A soil probe in a 3 kg case hangs behind a small rover, and this part carries it from a bracket on the deck. Measured rearward from the bracket's first bolt, M5 bolts cross horizontally at 0 and 36 mm in the bracket and at 162 and 192 mm between two side plates; both pairs of faces are 20 mm apart. The case's front plate stands at 209 mm and takes one M5 screw along the part's middle line. The probe, at 239 mm, can push upward with 200 N. There are 30 mm free ahead of the first bolt. It works in dry sand, and one is made a year.

The worst load is the probe's push: 200 N at 203 mm behind the second bolt, or 40.6 N m. A stock 20 x 20 mm slotted profile in aluminium 6063-T6 fits the 20 mm gaps and needs only sawing and drilling.

Its section modulus is about 750 mm³, which gives 54 MPa at the second bolt, around a third of the alloy's yield. The four 5.5 mm bolt holes run horizontally through the middle, where bending up and down hardly stresses the metal.

The profile's 4.2 mm core hole is the right tapping size for M5, so the rear end is threaded 10 mm deep for the case's screw without drilling. The bar is 223 mm long: it ends at the case's plate and runs 14 mm past the first bolt in front.

The model, in CadQuery:

```python
"""Boom. z runs rearward from its front end, with the first bolt at z = 14, and x lies level across the rover.
BOOM_START, BOOM_BOLTS, CASE_Y and GUSSET_BOLTS count from the rover's front axle, 404 mm ahead of the first bolt."""

import cadquery as cq

CLEAR = {2.5: 2.9, 3: 3.4, 4: 4.5, 5: 5.5, 6: 6.6}
BOOM = 20
BOOM_Z = 69
BOOM_START = 390
BOOM_BOLTS = (404, 440)
CASE_Y = (613, 691)
GUSSET_BOLTS = [(566, BOOM_Z), (596, BOOM_Z), (603, 46), (603, 22)]

PROFILE_CORE = 4.2
PROFILE_QUARTER = [(BOOM / 2, 3), (8.2, 3), (8.2, 5.5), (6.6, 5.5), (4, 2.9), (4, -2.9), (6.6, -5.5), (8.2, -5.5), (8.2, -3), (BOOM / 2, -3), (BOOM / 2, -BOOM / 2)]  # 20 x 20 profile, slot 6
PROFILE = [(x * c + y * s, y * c - x * s) for c, s in ((1, 0), (0, 1), (-1, 0), (0, -1)) for x, y in PROFILE_QUARTER]


def slotted_profile(length):
    return cq.Workplane("XY").polyline(PROFILE).close().circle(PROFILE_CORE / 2).extrude(length)


BOOM_L = CASE_Y[0] - BOOM_START
BOOM_HOLES = [(0, y - BOOM_START) for y in (*BOOM_BOLTS, GUSSET_BOLTS[0][0], GUSSET_BOLTS[1][0])]

bolts = cq.Workplane("YZ").pushPoints(BOOM_HOLES).circle(CLEAR[5] / 2).extrude(BOOM / 2, both=True)

result = (
    slotted_profile(BOOM_L)
    .cut(bolts)
    .faces(">Z")
    .workplane(origin=(0, 0, BOOM_L))
    .hole(5, 10)
)
```
